- Holds petrol for an engine or diesel for a burner on a towed washer; the same tank serves both.
- At least 18 L, up to the filler's mouth.
- Stands on a flat steel tray, 424 mm wide inside its edges. The steelwork overhead is at least 300 mm above the tray.
- Two clips hold it down, one at each end on the centre line. Their uprights are 350 mm apart inside. Their hooks reach 15 mm inward, with the undersides 26 mm above the tray.
- A bought filler neck needs a 50 mm hole and a flat seat, and must be filled from the side, as there is a heater above.
- A bought pickup tube in a grommet needs a 14 mm hole in the top.
- Vibration, spray, fuel.
- 600 a year.

HDPE resists both fuels and does not rust. At 600 a year rotational moulding suits it: one simple mould makes a seamless hollow body with an even 4 mm wall.

The body is 300 x 417 x 240 mm and holds about 20 L up to the filler's mouth; the space above that stays air. Its width leaves 7 mm in the tray for the moulding's scatter. Along both ends runs a hollow ledge, 22 mm deep and 26 mm high. The clips hook over these ledges, so no screw enters the tank. The clips' uprights set the ledges' depth: 344 mm over the ledges leaves 6 mm between the uprights, and a moulding that comes out 1% long, at 347.4 mm, still goes in. Ledges 24 mm deep would leave only 2 mm, and a moulding 1% long would be 351.5 mm, 1.5 mm too long to go in. The hooks reach at least 9 mm over a tank of nominal size that has slid against one clip.

For filling under the heater, one upper edge is cut back by a pocket 200 mm wide that faces up at 45 degrees. It gives the neck a flat seat and turns the cap outward. The upper edges at the two ends are rounded to 25 mm, the ledges to 7 mm and the rims of the sides to 6 mm, so that the powder covers them evenly.

The 50 mm filler hole and the 14 mm pickup hole are drilled after moulding.

The model, in CadQuery:

```python
"""Fuel tank."""

import cadquery as cq

FUEL_L = 300
FUEL_W = 417
FUEL_H = 240
FUEL_WALL = 4
FUEL_LEDGE = (22, 26)  # deep, high; leaves 6 mm between the clips
FUEL_SHOULDER, FUEL_POCKET, FILLER = 200, 200, (-FUEL_L / 2 + 42, -90, 175)
FILLER_WAY = (-1, 0, 1)
FILLER_PLANE = cq.Plane(origin=FILLER, xDir=(0, 1, 0), normal=FILLER_WAY)


def fuel_body():
    x, (ledge, ledge_h) = FUEL_L / 2, FUEL_LEDGE
    body = (
        cq.Workplane("XZ")
        .polyline([
            (-x - ledge, 0), (x + ledge, 0), (x + ledge, ledge_h), (x, ledge_h), (x, FUEL_H),
            (FUEL_H - FUEL_SHOULDER - x, FUEL_H), (-x, FUEL_SHOULDER),
            (-x, ledge_h), (-x - ledge, ledge_h),
        ])
        .close()
        .extrude(FUEL_W / 2, both=True)
    )
    body = body.edges("|Y").filter(lambda e: e.Center().z > 100).fillet(25)
    body = body.edges("|Y").filter(lambda e: e.Center().z < 100).fillet(7)
    body = body.faces("<Y or >Y").edges().fillet(6)
    pocket = (
        cq.Workplane(FILLER_PLANE)
        .box(FUEL_POCKET, 400, 100, centered=(True, True, False))
        .edges()
        .fillet(10)
    )
    return body.cut(pocket)


FUEL_TAP = (FUEL_L / 2 - 50, -150, FUEL_H)

filler_hole = cq.Workplane(FILLER_PLANE).circle(50 / 2).extrude(-10)
tap_hole = cq.Workplane("XY", origin=FUEL_TAP).circle(14 / 2).extrude(-10)

result = fuel_body().solids().shell(-FUEL_WALL).cut(filler_hole).cut(tap_hole)
```
